- A coloured raised stripe over the toe of a robot-shaped ride. Three lie side by side on each foot, 38 mm apart between centres.
- It follows the painted ABS skin. In side view (mm to the rear of the vehicle's datum, mm above the floor) the skin runs through (−608, 50), (−604, 105), (−576, 200), (−535, 230) and (−250, 285), with corners rounded to 14 mm.
- Keep above 80 mm from the floor, clear of kerbs.
- Keep ahead of −470 mm: people tread on the foot behind that.
- It carries nothing but knocks from shoes, in sun and rain.
- The colour must not wear off.
- 1,200 a year.

The stripe is a constant width on a surface that bends in one direction only, so its side view can be cut from flat sheet and set on edge. Acrylic coloured right through keeps its colour when scuffed and stands sunlight. Laser cutting leaves a clean edge and needs no mould.

The sheet's 20 mm thickness becomes the stripe's width, which leaves 18 mm of skin showing between neighbours. It stands 14 mm proud, and its outer corners are rounded to follow the skin.

The underside copies the skin's straight runs but is relieved by 1 mm at each bend. A formed corner varies a little, and without the relief the rib would rock on it instead of bedding its glue on the flats. The lower end starts 88 mm above the floor, and the upper end stops at −481 mm, ahead of the treading area. Both ends are cut at a slant.

The model, in CadQuery:

```python
"""Toe rib, lying flat as it is cut: x runs to the rear from the vehicle's datum, y up from the floor, z across the stripe's width."""

import cadquery as cq

SKIRT_Z = 50
FOOT_Z = 285
PLATFORM_EDGE = 14
TOE = [(-608, SKIRT_Z), (-604, 105), (-576, 200), (-535, 230), (-250, FOOT_Z)]  # the skin's side outline: (to the rear, above the floor)
TOE_RIB = (20, 14)
TOE_RIB_ENDS = (88, -486)

toe, (low, rear) = [(TOE[-1][0], SKIRT_Z), *reversed(TOE)], TOE_RIB_ENDS
width, thickness = TOE_RIB

# the centres of the skin's rounded bends
core = cq.Workplane("XY").polyline(toe).close().offset2D(-PLATFORM_EDGE, forConstruction=True)

skin = core.toPending().offset2D(PLATFORM_EDGE).extrude(width)
reliefs = core.vertices().circle(PLATFORM_EDGE + 1).extrude(width)  # relieved at the bends, so that it beds on the flats
ends = (
    cq.Workplane("XY")
    .polyline([(-640, low + 14), (-590, low - 6), (rear + 12, 225), (rear - 16, 285), (-640, 285)])
    .close()
    .extrude(width)
)

rib = (
    core.toPending()
    .offset2D(PLATFORM_EDGE + thickness)
    .extrude(width)
    .cut(skin)
    .cut(reliefs)
    .intersect(ends)
)

result = rib
```
